When a robot's inner arm swings too far, this block must catch it against a post on the base. It sits on the arm's flat underside, where the 6063 wall is 8 mm thick and 116 mm wide. Take the shoulder axis and that underside as datum. The post stands 88 mm behind the axis: a urethane ring 40 mm across round a steel head 24 mm across, both from 1 to 17 mm below the underside, on a boss whose top is at 17. The ring must be met at about 132.6° of swing either way, and the head at about 137.8°. A hub fills the middle out to 60 mm radius, and fixed screw heads out to 71 mm reach up to 22 mm below the underside. The blow averages 21 kN with the arm empty and 52 kN loaded. 300 a year.

The post meets the block's ends, so I bevel their inner corners by 13 mm at 45°. With the block's middle 79 mm from the axis, each bevel faces the ring squarely at 132.6° and the head at 137.8°, and the blow keeps its full 88 mm lever.

It is milled from C45 flat bar, 22 mm thick and as wide as the arm. The wings are 12 mm high and pass 5 mm above the boss. The middle is 17 mm high, to sink the heads of four M6 screws.

Two through-hardened dowels of 10 x 20 mm, to ISO 8734 type A, take the blow. They stand 76 mm apart. Neither hole is slotted, so both are bored to a position of 0.02 mm. The dowel nearer the post carries about 0.85 of the force. With the arm empty that is 18 kN on 10 x 8 mm of wall, or 220 MPa on average; the peak is higher, so this is to be tested. Loaded it is 44 kN, or 550 MPa, and the arm's hole yields. An unhardened dowel, with as much in shear, may break and let the arm past the post, so I chose hardened ones, which bear some 70 kN in shear against the 44 kN here on average. The peak is higher and the arm's hole still stretches, so the loaded blow is to be tested too. After such a crash, arm and block must be inspected.

The model, in OpenSCAD:

```openscad
// Stop block. z = 0 lies on the arm's underside, and z points down from it. x = 0 lies 79 mm from the shoulder axis, and x points away from it.

$fn = 96;
eps = 0.01;

function pairs(spots) = [for (s = spots, side = [1, -1]) [s[0], side * s[1]]];

CLEAR = 6.6;  // M6
ARM_W = 116;
STOP_T = 22;
STOP_W = 60;
STOP_H = 17;
WING_W = ARM_W;
WING_H = 12;
WING_BEVEL = 13;  // the bevels meet the ring and the head on the post
STOP_SCREWS = pairs([[0, 7], [0, 21]]);
STOP_GRIP = 8;
STOP_COUNTERBORE = 11;
STOP_DOWELS = pairs([[0, 38]]);
STOP_DOWEL = 10;  // through-hardened dowels, ISO 8734 type A

module bore(d, z0, z1, spots) {
    for (s = spots)
        translate([s[0], s[1], z0])
            cylinder(d = d, h = z1 - z0);
}

module wing_plan() {
    x = STOP_T / 2;
    y = WING_W / 2;
    polygon([
        [x, -y],
        [x, y],
        [-x + WING_BEVEL, y],
        [-x, y - WING_BEVEL],
        [-x, -y + WING_BEVEL],
        [-x + WING_BEVEL, -y]
    ]);
}

module block() {
    difference() {
        union() {
            linear_extrude(WING_H) wing_plan();
            translate([-STOP_T / 2, -STOP_W / 2, 0])
                cube([STOP_T, STOP_W, STOP_H]);
        }
        bore(CLEAR, -eps, STOP_H + eps, STOP_SCREWS);
        bore(STOP_COUNTERBORE, STOP_GRIP, STOP_H + eps, STOP_SCREWS);
        bore(STOP_DOWEL, -eps, WING_H + eps, STOP_DOWELS);
    }
}

block();
```
